The front of a round robot vacuum cleaner of 2.8 kg needs an outer shell that slides back 4 mm when it meets furniture at 0.3 m/s, a blow of 0.13 J. From the robot's centre and the floor, the fixed body inside has a radius of 147 mm up to a deck at height 72 mm, with a raised ring of 134 mm radius on it, and the rear body begins 4 mm behind the centre. A lower strip of 155 mm radius ends at height 28 mm and moves along; between 28 and 53 mm an infrared window of the same outer radius spans 68° to each side of the front, with a tongue 1.5 mm thick, from radius 151.7 mm, that rises to 55 mm and is glued in. Yearly need: 50,000.

Most of this shape follows from the 4 mm of travel. The shell is 3 mm ABS with an outer radius of 155 mm. Its inner face, about 151.6 mm at the body's skirt, still clears the body by 0.6 mm when pushed in. It stops about 2 mm ahead of the robot's centre. The gap to the rear body is 6 mm at the top and, with the draft of both pieces, about 5 mm at the bottom, so it never closes.

At the top it turns inward as a lip that covers the gap. The lip runs 0.5 mm above the deck and ends at a radius of 141 mm, 3 mm from the ring at full travel.

The window's opening is open at the bottom, so the mould's core rises through it without a slide. A rebate about 1.6 mm deep above it takes the window's tongue and gives the glue its area. The gate is on the opening's upper edge, which the window hides.

The model, in CadQuery:

```python
"""Bumper."""

import math
import cadquery as cq

DRAFT = 1
RIB_DRAFT = 0.6
WALL = 3
HEIGHT = 75
BUMPER_R = 155
BAND_R = 141
DECK_Z = HEIGHT - WALL
BUMPER_END_X = -2
BUMPER_Z = 28
WINDOW_Z = 53
WINDOW_ANGLE = 68


def polar(r, angle):
    return r * math.cos(math.radians(angle)), r * math.sin(math.radians(angle))


def outline(*corners):
    """A polygon; a third number rounds that corner."""
    points = [c[:2] for c in corners]
    sketch = cq.Sketch().polygon(points + points[:1])
    for x, y, r in (c for c in corners if len(c) > 2):
        sketch = sketch.vertices(cq.selectors.NearestToPointSelector((x, y, 0))).fillet(r).reset()
    return sketch


inner = BUMPER_R - WALL
top = HEIGHT + 0.5

section = outline(
    (BUMPER_R, BUMPER_Z),
    (BUMPER_R - 0.6, top, 8.8),
    (BAND_R + 0.2, top, 1),
    (BAND_R, DECK_Z + 0.5),
    (inner - 0.55, DECK_Z + 0.5, 5.8),
    (inner, BUMPER_Z),
)
bumper = cq.Workplane("XZ").placeSketch(section).revolve(360, (0, 0, 0), (0, 1, 0))

# open front half, with drafted ends
front = (
    cq.Workplane("XY", origin=(0, 0, top + 1))
    .center((BUMPER_END_X + 200) / 2, 0)
    .rect(200 - BUMPER_END_X, 400)
    .extrude(-(top + 1 - (BUMPER_Z - 1)), taper=RIB_DRAFT)
)

# window, open at the bottom
x, y = polar(260, 180 - WINDOW_ANGLE)
window = (
    cq.Workplane("XY", origin=(0, 0, BUMPER_Z - 1))
    .polyline([(0, 0), (x, y), (-260, y), (-260, -y), (x, -y)])
    .close()
    .extrude(WINDOW_Z - (BUMPER_Z - 1), taper=DRAFT)
)

# rebate for the window
rebate_r = inner + 1.25
rebate = (
    cq.Workplane("XY", origin=(0, 0, WINDOW_Z - 1))
    .lineTo(*polar(rebate_r, 180 - WINDOW_ANGLE + 1))
    .threePointArc((-rebate_r, 0), polar(rebate_r, 180 + WINDOW_ANGLE - 1))
    .close()
    .extrude(3.2)
)

result = bumper.cut(front).cut(window).cut(rebate)
```
